Seedlings travel from a robot's picking area out to its planter on a belt-driven shuttle. Design the horizontal beam that guides it. Positions are measured from the left post's axis, to the right.

- Two upright 20 mm square posts stand behind the beam, at 0 and 276 mm. Each has four holes for M3 screws on a 10 mm square, and the screws come from behind.
- A miniature ball rail, 9 mm wide and 400 mm long, lies along the front from 24 to 424 mm. Its M3 holes are 20 mm apart, the first 10 mm from its end.
- The belt's idler and motor hang from 3 mm plates, 22 mm wide, on the rear face at 28.5 and 421.5 mm. Each has four 3.3 mm holes on a 10 mm square.
- The shuttle weighs 6 N. At its right stop its weight acts at 502 mm. The belt pulls with up to 54 N.
- Five a year, under glass.

The planter lies outside the posts, so the beam must run past the right one as a cantilever. A 20 × 20 × 1.5 mm tube in 6063-T6 is stiff in bending and in twist, and gives flat faces for the rail in front and the posts behind. It is sawn to 454 mm: its right end lies at 434 mm, just past the rail and the motor's plate.

Everything is fixed to one wall at a time, so no bolt crosses the tube and none can crush it. Eight M3 rivet nuts in the rear wall take the screws from the posts. Eight more along the front hold the rail, at both end holes and mostly at every third hole between. The two belt plates are blind-riveted, four rivets each.

Nothing can be fixed to a plain tube, so 24 holes are drilled in it, each through one wall. The sixteen nuts need 5 mm holes, countersunk to 6 mm: in the rear wall at -5, 5, 271 and 281 mm, 5 mm above and below the middle line, and in the front wall on that line at 34, 54, 114, 174, 234, 294, 354 and 414 mm. The eight rivets need 3.3 mm holes in the rear wall at 23.5, 33.5, 416.5 and 426.5 mm, again 5 mm above and below the line.

The load is light. The shuttle's 6 N acts 226 mm beyond the right post, which is 1.4 N m or under 3 MPa. Stiffness for the rail, not strength, justifies the section.

CAD program (FreeCAD, mm):

```python
"""Shuttle beam: x to the right from its left end, which lies 20 mm left of the left post's axis; y to the rear, z up."""

import FreeCAD as App
import Part
from FreeCAD import Vector

Y = Vector(0, 1, 0)
TUBE, WALL = 20, 1.5
HALF = TUBE / 2
STRINGER_X = (-43, 10, 63)
MAST_X = STRINGER_X[1] + TUBE
SHUTTLE_END = 464
LAP = 5  # nuts and rivets in the rear wall stand this far off the middle lines
RIVET_HOLE = 3.3
NUT_HOLE, NUT_SINK = 5, 6  # rivet nuts M3 with reduced heads
POST_AT, BELT_PLATE_AT = (0, 276), (28.5, 421.5)  # from the left post's axis, as are the rail's nuts
RAIL_NUT_AT = (34, *range(54, 415, 60))

# at, way, d, sink
HOLES = [
    *((Vector(TUBE + x + u, HALF, z), -Y, NUT_HOLE, NUT_SINK) for x in POST_AT for u in (-LAP, LAP) for z in (-LAP, LAP)),
    *((Vector(TUBE + x, -HALF, 0), Y, NUT_HOLE, NUT_SINK) for x in RAIL_NUT_AT),
    *((Vector(TUBE + x + u, HALF, z), -Y, RIVET_HOLE, 0) for x in BELT_PLATE_AT for u in (-LAP, LAP) for z in (-LAP, LAP)),
]


def drilled(piece):
    """Cuts the holes that HOLES lists for the piece."""
    tools = []
    for at, way, d, sink in HOLES:
        tools.append(Part.makeCylinder(d / 2, WALL, at, way))
        if sink:
            tools.append(Part.makeCone(sink / 2, sink / 2 - 1, 1, at, way))
    return piece.cut(tools)


length = SHUTTLE_END - MAST_X + TUBE
w = TUBE
h = TUBE

outer = Part.makeBox(length, w, h, Vector(0, -w / 2, -h / 2))
inner = Part.makeBox(length, w - 2 * WALL, h - 2 * WALL, Vector(0, WALL - w / 2, WALL - h / 2))
tube = drilled(outer.cut(inner))

result = tube.removeSplitter()
Part.show(result)
```
